Three identical gears in a row slow down the dance motor of a toy robot. Each has a wheel driven by the piece before it and a pinion that drives the next.

- Each stage is 3.4 to 1 at 11 mm centres, module 0.5, 20°. The motor's pinion has 10 teeth and a shift of +0.25.
- Each turns on a fixed 2 mm steel pin, the first at about 1,100 rpm, in grease.
- Each gear sits 2.6 mm further forward than the one before. Neighbouring wheels overlap in front view and must not touch.
- Measured from its own rear face, the second gear also drives crown teeth at 2.6 to 3.8 mm. The third drives a wheel at 2.6 to 5.6 mm.
- Worst loads on the pinion: 7 N over 3 mm, often; 13 N on the 1.2 mm wide crown teeth, for one second.
- 600,000 a year are needed.

A ratio of 3.4 at 11 mm centres and module 0.5 means 34 and 10 teeth. The pinion is shifted by +0.25 and the wheel by −0.25, which strengthens the pinion without moving the centres.

The wheel is 2 mm wide. With a step of 2.6 mm, that leaves 0.6 mm between overlapping wheels. The pinion is 3.6 mm long and ends at 5.6 mm, just where the third gear's partner ends, so one mould makes all three.

Acetal suits greased running on steel. The frequent 7 N gives about 7/(3 × 0.5 × 0.25) = 19 MPa at the root. The short 13 N spreads over some 3 mm of tooth and gives about 35 MPa, against a yield of roughly 65.

The bore is 2.12 mm, for free running. A ring-shaped dish 0.6 mm deep in the wheel's face leaves a 1.4 mm web, close to the thickness of rim and hub, so the wheel shrinks evenly and stays round.

The model, in CadQuery:

```python
"""Compound gear."""

import math
import cadquery as cq

MODULE = 0.5
PINION = 10
COMPOUND = 34
SHIFT = 0.25  # pinions plus, wheels minus
WHEEL_FACE = 2
PINION_FACE = 3.6
GEAR_WEB = 1.4
GEAR_BORE = 2.12


def polar(radius, degrees):
    return radius * math.cos(math.radians(degrees)), radius * math.sin(math.radians(degrees))


def turned(profile):
    """A profile of (radius, height) turned about the z axis."""
    return cq.Workplane("XZ").polyline(profile).close().revolve(360, (0, 0, 0), (0, 1, 0))


PRESSURE = math.radians(20)


def half_tooth(radius, teeth, module, shift):
    """Half the angle that an involute tooth takes at a radius, backlash taken off."""
    involute = lambda angle: math.tan(angle) - angle
    return (math.pi / 2 + 2 * shift * math.tan(PRESSURE) - 0.1) / teeth + involute(PRESSURE) - involute(math.acos(min(module * teeth / 2 * math.cos(PRESSURE) / radius, 1)))


def spur(teeth, module, shift, z0, z1):
    """A spur gear with a tooth on +x."""
    pitch = module * teeth / 2
    root, tip = pitch + module * (shift - 1.25), pitch + module * (shift + (0.9 if teeth == PINION else 1))
    start = pitch * math.cos(PRESSURE)
    middle = 0.6 * start + 0.4 * tip
    spot = lambda r, k, way: polar(r, 360 * k / teeth + way * math.degrees(half_tooth(r, teeth, module, shift)))
    outline = cq.Workplane("XY", origin=(0, 0, z0)).moveTo(*spot(root, 0, -1))
    for k in range(teeth):
        if k > 0:
            outline = outline.lineTo(*spot(root, k, -1))
        outline = (
            outline.lineTo(*spot(start, k, -1))
            .threePointArc(spot(middle, k, -1), spot(tip, k, -1))
            .lineTo(*spot(tip, k, 1))
            .threePointArc(spot(middle, k, 1), spot(start, k, 1))
            .lineTo(*spot(root, k, 1))
        )
    return outline.close().extrude(z1 - z0)


def bore(d, z0, z1, lead=0.25):
    """A hole along z with a lead-in at z0."""
    return turned([(0, z0), (d / 2 + lead, z0), (d / 2, z0 + lead), (d / 2, z1), (0, z1)])


dish, length = WHEEL_FACE - GEAR_WEB, WHEEL_FACE + PINION_FACE

result = (
    spur(COMPOUND, MODULE, -SHIFT, 0, WHEEL_FACE)
    .union(spur(PINION, MODULE, SHIFT, WHEEL_FACE, length))
    .cut(turned([(2.6, 0), (6.6, 0), (6.5, dish), (2.7, dish)]))
    .cut(bore(GEAR_BORE, 0, length))
)
```
